- Carries a laser's high-voltage supply behind a moving gantry beam, and closes the gantry's underside there.
- Datum: x from the gantry's middle, y back from the beam's rear face, z up from the beam's underside.
- Beam: M4 threads at x = -600, -200, 200 and 620, z = 36.
- Supply: 4.2 kg, 350 x 97 mm, 243 mm high, centred at x = 425, y = 73.5, with M4 threads underneath on 300 x 60 mm.
- Lid switch, 18 mm square: two M3 screws 10.5 mm apart, centred at x = 630, y = 94.5.
- M5 earth stud at x = 160, y = 92.5.
- The lid's inner face is at y = 126.5. Joint strips stand on it from z = 10 upward, beyond x = -660 and 660. The end housings begin at x = -712 and 712.
- The gantry accelerates at 3 m/s²; reckon with twice that. 200 a year.

An angle 1,422 mm long does both jobs: its upright leg screws to the beam, and its floor carries the supply and shuts the gap below.

The supply's weight acts 73.5 mm behind the beam, 3 N m. Acceleration at half its height adds another 3 N m. Spread over the supply's own 350 mm, 2 mm sheet sees about 26 MPa at the bend.

The floor's free edge would flap, so it turns up in a 20 mm lip, 0.5 mm short of the lid. The lip starts 5 mm clear of the left joint strip and ends 20 mm before the lid switch's centre. Beyond either end of it the floor runs on flat and stops just in front of the strips, which leaves a slit of 4.5 mm to the lid, too narrow for a finger.

The lid switch gets self-clinching nuts, as its screws enter from above. Galvanised DX51D needs no paint, so the earth stud and the supply's feet touch bare metal. It is laser-cut, then folded.

The part in build123d (millimetres):

```python
"""Supply shelf. Here y counts from the gantry's middle, so the beam's rear face lies at y = 110."""

from build123d import *

FRONT = (0, -1, 0)
BACK = (0, 1, 0)
DOWN = (0, 0, -1)
UP = (0, 0, 1)
SIDES = (-1, 1)
UNDER = (Align.CENTER, Align.CENTER, Align.MAX)
CLEAR = {3: 3.4, 4: 4.5, 5: 5.5, 6: 6.6, 8: 9, 10: 11}
CLINCH = {3: (4.2, 6.3, 1.5), 4: (5.4, 7.9, 2), 5: (6.4, 8.7, 2)}  # self-clinching nut: the sheet's hole, body, height
PANEL_T = 2
SENSOR_HOLE = 5.25
BLUE_X = 712
HOOD = [(238, 0), (238, 258), (-180, 258), (-230, 208), (-230, 51)]
STRIP_X = (660, 740)
CROSSBEAM_Y = 70
CROSSBEAM_W = 80
GANTRY_FACE = CROSSBEAM_Y + CROSSBEAM_W / 2
SUPPLY_X = 425
SUPPLY_Y = 183.5
SUPPLY_SCREWS = [(x, y) for x in (-150, 150) for y in (-30, 30)]
SHELF_X, SHELF_SCREW_X, SHELF_SCREW_Z, LID_SWITCH, SHELF_EARTH = BLUE_X - 1, (-600, -200, 200, 620), 36, (630, 204.5), (160, 202.5)


def at(point, way=UP, x=None):
    """The place of a piece whose own z points along way."""
    return Plane(point, x_dir=x, z_dir=way).location


def seats(points, way):
    return [at(p, way) for p in points]


def holes(points, face, d, depth):
    """Holes into a face that looks along face."""
    with Locations(*seats(points, face)):
        Cylinder(d / 2, depth, align=UNDER, mode=Mode.SUBTRACT)


def beside(path, gap):
    """The path, moved to its left."""
    lefts = [Vector(a[1] - b[1], b[0] - a[0]).normalized() for a, b in zip(path, path[1:])]
    moved = [Vector(p) + (u + v) * (gap / (1 + u.dot(v))) for p, u, v in zip(path, [lefts[0], *lefts], [*lefts, lefts[-1]])]
    return [(p.X, p.Y) for p in moved]


def folded(path, t):
    """The section of a folded sheet that lies to the left of path; every bend has an inside radius of one thickness."""
    other = beside(path, t)
    with BuildSketch() as section:
        Polygon(*path, *other[::-1], align=None)
        for a, b, c, inner in zip(path, path[1:], path[2:], other[1:]):
            left_turn = (b[0] - a[0]) * (c[1] - b[1]) > (b[1] - a[1]) * (c[0] - b[0])
            for corner, radius in ((b, 2 * t if left_turn else t), (inner, t if left_turn else 2 * t)):
                fillet(section.vertices().sort_by_distance((*corner, 0))[0], radius)
    return section.sketch


def flange(start, end, out, fold, depth, t):
    """A square flange on the edge from start to end of a sheet's outer face; it stands two thicknesses further out."""
    edge = Vector(end) - Vector(start)
    plane = Plane(start, x_dir=out, z_dir=Vector(out).cross(Vector(fold)))
    extrude(plane * folded([(-t, 0), (2 * t, 0), (2 * t, depth)], t), amount=edge.length, dir=edge)


t, rear = PANEL_T, HOOD[0][0] - 3 * PANEL_T
with BuildPart() as shelf:
    extrude(Plane.YZ * folded([(GANTRY_FACE, SHELF_SCREW_Z + 10), (GANTRY_FACE, 0), (rear, 0)], t), amount=SHELF_X, both=True)
    flange((5 - STRIP_X[0], rear, 0), (LID_SWITCH[0] - 20, rear, 0), BACK, UP, 20, t)
    holes([(x, GANTRY_FACE, SHELF_SCREW_Z) for x in SHELF_SCREW_X], FRONT, CLEAR[4], t)
    holes([(SUPPLY_X + x, SUPPLY_Y + y, 0) for x, y in SUPPLY_SCREWS], DOWN, CLEAR[4], t)
    holes([(LID_SWITCH[0] + s * SENSOR_HOLE, LID_SWITCH[1], 0) for s in SIDES], DOWN, CLINCH[3][0], t)
    holes([(*SHELF_EARTH, 0)], DOWN, CLEAR[5], t)

result = shelf.part
```
